Design the housing that holds and protects the camera on a racing quadcopter. Datum: craft centre, on the upper face of the 2.5 mm bottom plate; nose towards −y; millimetres.

The camera is 14 square. Its side screws (M2) lie on an axis at y = −31.8, z = 9.8, and it looks 30° up. Its body runs from 4 behind that axis to 3 ahead; the lens, 11.8 across, reaches 9.3 ahead. The bottom plate's front edge is at y = −34.8, 8.4 wide, and the plate widens to 16.8 at y = −31.5. Two posts, 3.5 across, stand at (±8, −19.5), with a top plate closing on them at z = 8, its front edge at y = −22.3. Propellers sweep to x = ±11.8 beside the camera. The floor is at z = −5.

In a frontal crash the camera pushes forward with 13 N. 200 a year; we can't print rubbery plastics.

It must give in a crash and spring back, so it is TPU, moulded because we can't print it.

The cheeks are 2 mm thick, which makes the nose 18 wide and leaves 2.8 mm to the blades. The camera slides in from behind and stops on a 0.5 mm shoulder, which takes the 13 N; the side screws hold it in place. The lens sits 0.5 behind the front face, in a 12.2 bore.

No screws hold the nose to the frame. A chin hooks 2.1 mm under the plate's front edge, and two closed sleeves grip the posts with 3.3 mm bores. The sleeves are 8.2 high in the 8 mm gap, so the top plate squeezes them. They stand closer together than the camera is wide, so the soft cheeks spread as it goes in.

The mould parts on the middle plane, and its halves form the cheeks with their shallow recesses. The sleeve bores slant to the camera's seat, so they are drilled afterwards in a jig.

CAD program (FreeCAD, mm):

```python
"""Nose. The camera's soft hood, in the camera's coordinates: the origin is on the side screws' axis, midway between the cheeks, and z runs forward along the lens. The craft's heights in the program count from the floor, 5 below the brief's datum. The hood stands on the bottom plate, its chin hooks under the prow, and two closed sleeves grip the front standoffs.

The camera goes in from behind, and spreads the soft cheeks as it passes between the sleeves."""

import math

import FreeCAD as App
import Part
from FreeCAD import Vector

PLATE_Z = 2.5
PLATE_T = 2.5
GAP = 8
DECK = PLATE_Z + PLATE_T                    # upper face of the bottom plate
FRONT_POST, REAR_POST = (8, -19.5), (5.5, 26.7)
POSTS = [(side * x, y) for x, y in (FRONT_POST, REAR_POST) for side in (-1, 1)]
POST_D = 3.5
M2 = 2
PROW_Y = -34.8
TOP_FRONT = -22.3
PLAY = 0.4                                  # across a clearance hole in TPU
GRIP = 0.2                                  # across a TPU seat, which stretches by so much
PROW = [(4.2, PROW_Y, 1), (8.4, -31.5, 2), (11.2, -20, 6), (11.2, -11, 2.6)]
TILT, PIVOT_Y, PIVOT_Z = 30, -31.8, 14.8
CAMERA = App.Placement(Vector(0, PIVOT_Y, PIVOT_Z), App.Rotation(Vector(1, 0, 0), 90 - TILT))
NOSE_W, NOSE_CHAMFER, NOSE_FRONT, NOSE_EDGE = 18, 3, 9.8, 1.3
CHIN_Y, CHIN_BACK, CHIN_HALF, CHIN_Z, CHIN_CHAMFER = -36.9, -32.7, 5.2, 1.4, 0.7
NOSE_BACK, SLEEVE_D, SLEEVE_LEAD_IN = TOP_FRONT - 0.1, 6.2, 0.3
SLEEVE_H = GAP + GRIP                       # the top plate squeezes the sleeves as it seats on the standoffs
CAMERA_W = 14
CAMERA_R = 1.5
CAMERA_FRONT = 3
LENS_D = 11.8
NOSE_WALL, CAMERA_STOP = 2, 0.5             # the nose's front wall, and the shoulder that the camera stops on
RECESS_DEPTH, SPOT_D, SPOT_DEPTH = 0.6, 4.2, 0.8
RECESSES = [[(-35.2, 22.6), (-34.2, 18.5), (-35.3, 14.7), (-37.8, 13.3), (-40, 14.7)],
            [(-29.5, 18.7), (-26.9, 16.8), (-26.8, 15), (-28.1, 14.3), (-30, 17.9)],
            [(-26.7, 11.7), (-25.1, 8.5), (-32, 7.1), (-36, 11.2), (-34.6, 11.8)]]


def rounded_prism(corners, z, height):
    """A prism through corners (x, y, radius), from z up by height."""
    points = [Vector(x, y, z) for x, y, _ in corners]
    ends, arcs = [], []
    for i, (_, _, radius) in enumerate(corners):
        corner = points[i]
        if radius == 0:
            ends.append((corner, corner))
            arcs.append(None)
            continue
        back = (points[i - 1] - corner).normalize()
        ahead = (points[(i + 1) % len(points)] - corner).normalize()
        angle = back.getAngle(ahead) / 2
        reach = radius / math.tan(angle)
        start, end = corner + back * reach, corner + ahead * reach
        middle = corner + (back + ahead).normalize() * (radius / math.sin(angle) - radius)
        ends.append((start, end))
        arcs.append(Part.Arc(start, middle, end).toShape())
    edges = []
    for i, arc in enumerate(arcs):
        edges.append(Part.LineSegment(ends[i - 1][1], ends[i][0]).toShape())
        if arc:
            edges.append(arc)
    return Part.Face(Part.Wire(edges)).extrude(Vector(0, 0, height))


def both_sides(half):
    return half + [(-x, y, r) for x, y, r in reversed(half)]


def from_craft(shape):
    """A shape of the craft, in the camera's coordinates."""
    return shape.transformed(CAMERA.inverse().toMatrix())


def camera_room():
    """The camera's seat, which runs out at the back, a smaller room round the lens, and the lens's bore"""
    seat, stop = CAMERA_W / 2, CAMERA_W / 2 - CAMERA_STOP
    room = rounded_prism(both_sides([(seat, seat, CAMERA_R), (seat, -seat, CAMERA_R)]),
                         CAMERA_FRONT, -2 * NOSE_W)
    lens_room = rounded_prism(both_sides([(stop, stop, CAMERA_R), (stop, -stop, CAMERA_R)]),
                              CAMERA_FRONT, NOSE_FRONT - NOSE_WALL - CAMERA_FRONT)
    lens_bore = Part.makeCylinder((LENS_D + PLAY) / 2, NOSE_FRONT)
    return room.multiFuse([lens_room, lens_bore]).removeSplitter()


def prow_room():
    return from_craft(rounded_prism(both_sides(PROW[:3]), PLATE_Z, PLATE_T))


def nose_blank():
    """The nose as it leaves the mould, with its sleeves still solid."""
    half = NOSE_W / 2
    bow = [(half, CHIN_BACK, 0), (CHIN_HALF, CHIN_Y, 1.5)]
    foot = rounded_prism(both_sides([(half, FRONT_POST[1], 0), *bow]), DECK, GAP)

    chin = rounded_prism(both_sides(bow), CHIN_Z, DECK - CHIN_Z)
    sole = [e for e in chin.Edges
            if e.CenterOfMass.z < CHIN_Z + 0.01 and e.CenterOfMass.y < CHIN_BACK - 0.01]
    chin = chin.makeChamfer(CHIN_CHAMFER, sole)

    flat = half - NOSE_CHAMFER
    section = both_sides([(flat, half, 2), (half, flat, 2), (half, -flat, 2), (flat, -half, 2)])
    nose = rounded_prism(section, NOSE_FRONT, -2 * NOSE_W)
    nose = nose.makeFillet(NOSE_EDGE, [e for e in nose.Edges if e.CenterOfMass.z > NOSE_FRONT - 0.01])

    # only what stands above the deck and ahead of the top plate
    size = 2 * NOSE_W
    nose = nose.common(from_craft(Part.makeBox(size, size, size, Vector(-size / 2, NOSE_BACK - size, DECK))))
    nose = nose.multiFuse([from_craft(foot), from_craft(chin)]).removeSplitter()
    nose = nose.cut(prow_room()).cut(camera_room())
    sleeves = [from_craft(Part.makeCylinder(SLEEVE_D / 2, SLEEVE_H, Vector(x, y, DECK))) for x, y in POSTS[:2]]
    nose = nose.multiFuse(sleeves).removeSplitter()

    lens_r, sink_r = (LENS_D + PLAY) / 2, LENS_D / 2 + 0.6
    sink = sink_r - lens_r
    nose = nose.cut(Part.makeCone(lens_r, sink_r, sink, Vector(0, 0, NOSE_FRONT - sink)))

    # x along the craft's y, y along its z
    side_view = CAMERA.inverse() * App.Placement(Vector(0, 0, 0), App.Rotation(Vector(1, 1, 1), 120))
    for side in (-1, 1):
        face, inward = Vector(side * half, 0, 0), Vector(-side, 0, 0)
        nose = nose.cut(Part.makeCylinder((M2 + PLAY) / 2, half, face, inward))
        nose = nose.cut(Part.makeCylinder(SPOT_D / 2, SPOT_DEPTH, face, inward))
        for corners in RECESSES:
            recess = rounded_prism([(y, z, 0.25) for y, z in corners],
                                   side * half - RECESS_DEPTH, 2 * RECESS_DEPTH)
            nose = nose.cut(recess.transformed(side_view.toMatrix()))
    return nose


# TPU 95A, moulded where the printer takes no TPU
nose, bore = nose_blank(), (POST_D - GRIP) / 2
for x, y in POSTS[:2]:
    hole = Part.makeCylinder(bore, SLEEVE_H + 1, Vector(x, y, DECK - 1))
    lead_in = Part.makeCone(bore, bore + SLEEVE_LEAD_IN, SLEEVE_LEAD_IN,
                            Vector(x, y, DECK + SLEEVE_H - SLEEVE_LEAD_IN))
    nose = nose.cut(from_craft(hole)).cut(from_craft(lead_in))

result = nose.removeSplitter()
Part.show(result)
```
